A hollow pool-ladder leg is filled with 4 kg of dry sand through its open top, and this plug must keep the 39 N of sand in when the ladder is laid on its side or turned over. The opening, the datum, is 68 x 40 mm outside and about 61 x 33 mm inside, with a groove 9 mm deep down the middle of each broad face; as the wall is blown, its inside can stray by some tenths of a millimetre. Screw sleeves cross the leg from about 10 mm below the opening, a socket slides over the leg with 0.8 mm of play a side, with a spline inside it that runs about 7 mm deep in each groove, and leaves 13 mm free above the leg, and the owner pushes the plug in by hand; 40,000 a year are needed.

The leg's inside is never exact, so the plug has to give way rather than the leg. It is injection moulded in soft TPE, as a cup with 3 mm walls that follows the leg's section, grooves included.

The skirt is 0.7 mm larger than the opening on every side, more than the blown wall strays, and grips by friction. How hard it holds against the 39 N of sand is to be tested. It is 9 mm deep and so ends above the screw sleeves. A 2 mm round at its end and 1° of taper lead it in by hand.

A 3 mm flange stops it at the leg's end. The flange stays 0.5 mm inside the leg's outline, in the grooves too, so the socket and its splines slide past it. The hollow is open at the top, which lets the skirt flex inward and keeps the wall even for moulding in two halves.

The model, in CadQuery:

```python
"""Sand plug. A flanged cup in the leg's own section. The flange bears on z = 0."""

from math import cos, radians, sin, tan
import cadquery as cq

WALL = 3.5  # mean wall of every blown piece, whose corners come out thinner
DRAFT = 2
GAP = 0.5
POCKET_DRAFT = 1
LEG_W, LEG_T, LEG_R = 68, 40, 7
GROOVE_W, GROOVE_DEPTH, GROOVE_DRAFT = 15, 9, 20
PLUG_L, PLUG_T, PLUG_GRIP = 9, 3, 0.7  # the soft plug ends short of the screws' sleeves, and is tighter than a blown wall strays


def slope_of(angle):
    return tan(radians(angle))


def rounded(points, radii, z):
    """A polygon with a radius at each corner, at level z. The first corner is sharp."""
    corners = [cq.Vector(*p) for p in points]
    path = cq.Workplane("XY", origin=(0, 0, z)).moveTo(*points[0])
    for i in range(1, len(corners)):
        corner, radius = corners[i], radii[i]
        if not radius:
            path = path.lineTo(corner.x, corner.y)
            continue
        back = (corners[i - 1] - corner).normalized()
        on = (corners[(i + 1) % len(corners)] - corner).normalized()
        half = back.getAngle(on) / 2
        start = corner + back * (radius / tan(half))
        middle = corner + (back + on).normalized() * (radius / sin(half) - radius)
        end = corner + on * (radius / tan(half))
        path = path.lineTo(start.x, start.y).threePointArc((middle.x, middle.y), (end.x, end.y))
    return path.close().val()


def leg_section(inset, z, inside):
    """The leg's section, with a groove in each face, inset from its outer skin."""
    face = LEG_T / 2 - inset
    floor = LEG_T / 2 - GROOVE_DEPTH - inset

    def side(y):
        return LEG_W / 2 - y * slope_of(DRAFT) - inset / cos(radians(DRAFT))

    def groove(y):
        return GROOVE_W / 2 - (LEG_T / 2 - y) * slope_of(GROOVE_DRAFT) + inset / cos(radians(GROOVE_DRAFT))

    # the groove is round at its edges outside, and at its floor inside
    quarter = [(side(face), face), (groove(face), face), (groove(floor), floor)]
    radii = [LEG_R - inset, 0 if inside else 2.5 - inset, inset if inside else 0]
    half = [(side(0), 0)] + quarter + [(-x, y) for x, y in reversed(quarter)]
    half_radii = [0] + radii + radii[::-1]
    return rounded(half + [(-x, -y) for x, y in half], half_radii * 2, z)


def prism(inset, z, height, slope, inside=True):
    """A solid that narrows from level z over its height (negative: downward)."""
    start = leg_section(inset, z, inside)
    end = leg_section(inset + abs(height) * slope_of(slope), z + height, inside)
    return cq.Workplane(obj=cq.Solid.makeLoft([start, end], True))


flange = prism(GAP, 0, PLUG_T, DRAFT, inside=False)
cup = prism(WALL - PLUG_GRIP, 0, -PLUG_L, POCKET_DRAFT).faces("<Z").edges().fillet(2)
hollow = prism(WALL - PLUG_GRIP + PLUG_T, PLUG_T, -PLUG_L, POCKET_DRAFT).faces("<Z").edges().fillet(0.8)

result = flange.union(cup).cut(hollow)
```
